Plates and glasses, 10 kg in all, ride on this tray on top of a waiter robot. Their centre may lie 100 mm off its middle, and the flat area must be at least 320 mm across. A loose rubber mat, 360 mm across and 2 mm thick, lies on it. Underneath are two level flanges, each 40 mm wide, starting 20 mm left and right of the middle and reaching 120 mm forward. They have 4.5 mm holes 48 mm left and right of the middle, 100 mm ahead of it and behind it. A mast stands 202 mm behind the middle, and a housing on it overhangs the tray's rear edge 25 mm above the underside. The tray gets wet, is wiped daily and must keep a sliding glass on board. Five a year.

A round dish with a raised rim and no seams is natural work for spinning, which needs only a simple former for five a year. Aluminium 3003-H14, 2 mm, forms well and stands wet cloths.

The tray is 399 mm across, 2 mm clear of the mast. The rim rises 18 mm above the floor, enough to catch a sliding glass, and passes 5 mm under the housing. It flares outward and meets the floor in an 8 mm radius that a cloth can follow. That leaves a flat of 363 mm for the mat.

With the load 100 mm to one side, it hangs 40 mm beyond a flange: 98 N x 40 mm over some 200 mm of floor gives about 30 MPa, against a yield near 145.

Four holes take flush M4 studs that point down through the flanges. The mat covers them, so no screw head stands under a glass.

CAD program (CadQuery, mm):

```python
"""Tray. The origin is in the middle of the floor's upper face, 2 mm above the underside."""

import math

import cadquery as cq

TRAY_D = 400
TRAY_FLOOR_D = 372
TRAY_H = 20
TRAY_T = 2
TRAY_CORNER = 8
TRAY_STUD_X = 48
TRAY_STUD_Y = 100
TRAY_STUDS = [(x, y) for x in (-TRAY_STUD_X, TRAY_STUD_X) for y in (-TRAY_STUD_Y, TRAY_STUD_Y)]

TRAY_INSIDE = [(TRAY_D / 2 - TRAY_T, TRAY_H - TRAY_T), (TRAY_FLOOR_D / 2, 0), (0, 0)]

# the sloping wall, TRAY_T thick at right angles to its face
(rim_x, rim_z), (floor_x, _), _ = TRAY_INSIDE
run, rise = rim_x - floor_x, rim_z
slope = math.hypot(run, rise)
TRAY_OUTSIDE = [
    (0, -TRAY_T),
    (floor_x + TRAY_T * (slope - run) / rise, -TRAY_T),
    (rim_x + TRAY_T * rise / slope, rim_z - TRAY_T * run / slope),
]

tray = (
    cq.Workplane("XZ")
    .polyline(TRAY_INSIDE + TRAY_OUTSIDE)
    .close()
    .revolve(360, (0, 0, 0), (0, 1, 0))
)

# bend between floor and wall: inside, then outside
tray = tray.edges(cq.selectors.RadiusNthSelector(0)).fillet(TRAY_CORNER)
tray = tray.faces("<Z").edges("%CIRCLE").fillet(TRAY_CORNER + TRAY_T)

tray = (
    tray.copyWorkplane(cq.Workplane("XY"))
    .pushPoints(TRAY_STUDS)
    .hole(4, TRAY_T)  # flush M4 studs
)

result = tray
```
